- The left side arm of folding rimless eyeglasses: it reaches back to the ear and holds the glasses on the head by its own spring.
- Datum: hinge axis, at mid-height; x outward, y rearward. The axis stands 58.7 mm from the middle of the face, and y points 4.8 degrees outward.
- End piece in front: 3.5 mm high, outer face at x = 3, rear end at y = 0. It is the open stop, and the outer faces are flush.
- Hinge foot: on the inner face, from y = 0.9 to 4.5.
- Front: 2 mm plastic lenses, held to the end pieces and the bridge by soft TPU mounts. It flexes along with the side arms.
- Ear tip: a stock straight acetate sleeve, about 79 mm long, bored for a flat core of 1.8 x 0.8 mm to about 2 mm from its end. It is bent warm on the core.
- Top of the ear: y = 83 to 103.
- Head 140 mm wide: about 0.5 N wanted at y = 97, at most 1 N.
- Sweat; no nickel. 20,000 a year.

The stock tip is bored for a 0.8 mm core, and a single thickness lets the whole part be blanked from one strip, so it is 0.8 mm grade 2 titanium throughout. At 0.5 N the section behind the hinge foot sees 0.5 x 92.5/0.37 = 125 MPa. It yields at about 1.1 N, just above the limit; a rough hand will bend it.

The blade starts 3.5 mm high, like the end piece, and tapers to 3 mm at y = 63. There a 3 mm long shoulder narrows it to the 1.8 mm core and stops the tip. The core has a round end and finishes 2 mm before the bore does, so the tip seats on the shoulder and not on the core's end.

The first 8 mm are straight, for the hinge foot. Behind that the strip is rolled to a 225 mm radius, which brings the ear end inward so that the head has to spread it. At y = 97 the tip's inner face rests 49.5 mm from the middle of the face, so a 140 mm head spreads each side by 20.5 mm. The strip gives about 17.5 mm per newton, which is 9 mm at 0.5 N; the other 11.5 mm must come from the front. On a rigid front the force would be about 1.2 N, over the limit, and the strip would yield, so measure it on whole glasses before the radius is fixed. The 42 degree ear bend, about y = 91.5, is set with the tip on.

The part in CadQuery (millimetres):

```python
"""Left temple."""

from math import cos, radians, sin, sqrt, tan
import cadquery as cq

STRIP_H, STRIP_T = 3.5, 1
HINGE_OFF = 2
TEMPLE_T = 0.8  # thinner than the end piece, so that the temple gives and spares the mounts
TEMPLE_X = HINGE_OFF + STRIP_T - TEMPLE_T / 2  # flush outside with the end piece
TEMPLE_FLAT, TEMPLE_R = 8, 225  # straight under the lug, then bowed inward
TIP_FROM, TEMPLE_REAR_H = 63, 3
EAR_AT, EAR_ANGLE, EAR_R, EAR_L = 91.5, 42, 24, 46.5
CORE_H, SHOULDER_L = 1.8, 3  # a round-ended core, size on size in a stock tip, whose flared mouth stops on the shoulder
CORE_SHORT = 5


def bow_at(y):
    """The middle of the left temple's strip, y behind the hinge."""
    return TEMPLE_X - TEMPLE_R + sqrt(TEMPLE_R**2 - (y - TEMPLE_FLAT) ** 2), y


def ear_bend(angle, off):
    """A point of the bend over the ear, off above the middle line of the tip."""
    start = EAR_AT - EAR_R * tan(radians(EAR_ANGLE / 2))
    a = radians(angle)
    return start + (EAR_R + off) * sin(a), (EAR_R + off) * cos(a) - EAR_R


def core_end(along, off):
    """A point at the core's end, along and off its middle line."""
    a = radians(EAR_ANGLE)
    reach = EAR_L - CORE_SHORT + along
    return EAR_AT + reach * cos(a) + off * sin(a), -reach * sin(a) + off * cos(a)


def temple_outline():
    """Seen from the side: the tapering blade, and the core along its line."""
    r = CORE_H / 2
    return (
        cq.Workplane("YZ")
        .workplane(offset=-EAR_L)
        .moveTo(0, -STRIP_H / 2)
        .lineTo(TIP_FROM, -TEMPLE_REAR_H / 2)
        .lineTo(TIP_FROM + SHOULDER_L, -r)
        .lineTo(*ear_bend(0, -r))
        .threePointArc(ear_bend(EAR_ANGLE / 2, -r), ear_bend(EAR_ANGLE, -r))
        .lineTo(*core_end(0, -r))
        .threePointArc(core_end(r, 0), core_end(0, r))
        .lineTo(*ear_bend(EAR_ANGLE, r))
        .threePointArc(ear_bend(EAR_ANGLE / 2, r), ear_bend(0, r))
        .lineTo(TIP_FROM + SHOULDER_L, r)
        .lineTo(TIP_FROM, TEMPLE_REAR_H / 2)
        .lineTo(0, STRIP_H / 2)
        .close()
    )


# everything inward of the middle of the strip, seen from above
length = EAR_AT + EAR_L
bowed = (
    cq.Workplane("XY")
    .workplane(offset=-EAR_L)
    .moveTo(-EAR_L, 0)
    .lineTo(TEMPLE_X, 0)
    .lineTo(TEMPLE_X, TEMPLE_FLAT)
    .threePointArc(bow_at((TEMPLE_FLAT + length) / 2), bow_at(length))
    .lineTo(-EAR_L, length)
    .close()
    .extrude(2 * EAR_L)
)
outline = temple_outline().extrude(2 * EAR_L)

# the flat and the bowed face in the middle of the strip, thickened to both sides
middle = bowed.intersect(outline).faces().filter(lambda f: f.normalAt().x > 0.5).vals()
halves = [face.thicken(t) for face in middle for t in (TEMPLE_T / 2, -TEMPLE_T / 2)]
strip = halves[0].fuse(*halves[1:]).clean()

result = cq.Workplane(obj=strip)
```
